- Six motor leads, each under 2 mm thick, pass from a motor's tube up into its terminal box. This part guides them and keeps coolant out.
- Datum: the outermost line of the tube, distances outward.
- Tube: 114 mm outside, wall 2.5 mm, with a drilled 12 mm hole.
- Terminal box: floor of 0.8 mm sheet at 9.8, with a 12 mm hole in line. Four screws pull it down to that height.
- Steel plates between the two leave an opening 18 mm across, from 5.5 to 9.
- No outside load.
- Oil mist, coolant and a warm motor. The gap must be tight to IP54.
- 12,000 a year.

Sealing a round tube against a flat sheet needs something soft that fits both. I mould it in NBR, which stands oil. The lower end is a saddle to the tube's 57 mm radius, and the upper end is flat.

The body is 17 mm across, which passes the 18 mm opening. Its free height is 11.3 mm against a gap of 9.8 mm, so the box squeezes it by 1.5 mm, or 13%. That gives a sealing face 2.5 mm wide round each hole.

Necks 12 mm across stand out at both ends. The lower one sits in the hole in the tube, and the upper one passes through the floor of the box. They centre the bush, and the upper one keeps the leads off the edge of the floor. The lower one does the same in the tube. The hole's inner edge lies 2.5 to 2.8 mm below the top of the saddle, so a neck of 2.25 mm would leave up to 0.6 mm of the wall bare, and its edge could chafe the leads. I make this neck 3.25 mm long, which takes it at least 0.4 mm past the edge all round. The 9 mm bore has room for all six.

CAD program (OpenSCAD, mm):

```openscad
// Lead bush.

$fn = 96;

FRAME_L = 107;
FRAME_D = 114;
SEAT_TOP = 64.5;
LEAD_HOLE = 12;
BUSH_D = 17;
BUSH_BORE = 9;
BUSH_SQUEEZE = 0.75;
NECK_L = 3.25;  // below the saddle's crown; the hole's inner edge lies 2.5 to 2.8 down
BASE_GAP = 0.8;
ANGLE_T = 1.5;
BOX_OUT = SEAT_TOP + ANGLE_T + BASE_GAP;

BUSH_TOP = BOX_OUT - FRAME_D / 2 + BUSH_SQUEEZE;
NECK_END = -BUSH_SQUEEZE - NECK_L;

eps = 0.01;

module frame_tube() {
    translate([0, 0, -FRAME_D / 2 - BUSH_SQUEEZE])
        rotate([0, 90, 0])
            cylinder(d = FRAME_D, h = FRAME_L, center = true, $fn = 360);
}

module bush() {
    difference() {
        union() {
            difference() {
                translate([0, 0, -3])
                    cylinder(d = BUSH_D, h = BUSH_TOP + 3);
                frame_tube();
            }
            translate([0, 0, NECK_END])
                cylinder(d = LEAD_HOLE, h = BUSH_TOP + 1 - NECK_END);
        }
        translate([0, 0, NECK_END - eps])
            cylinder(d = BUSH_BORE, h = BUSH_TOP + 1 - NECK_END + 2 * eps);
    }
}

bush();
```
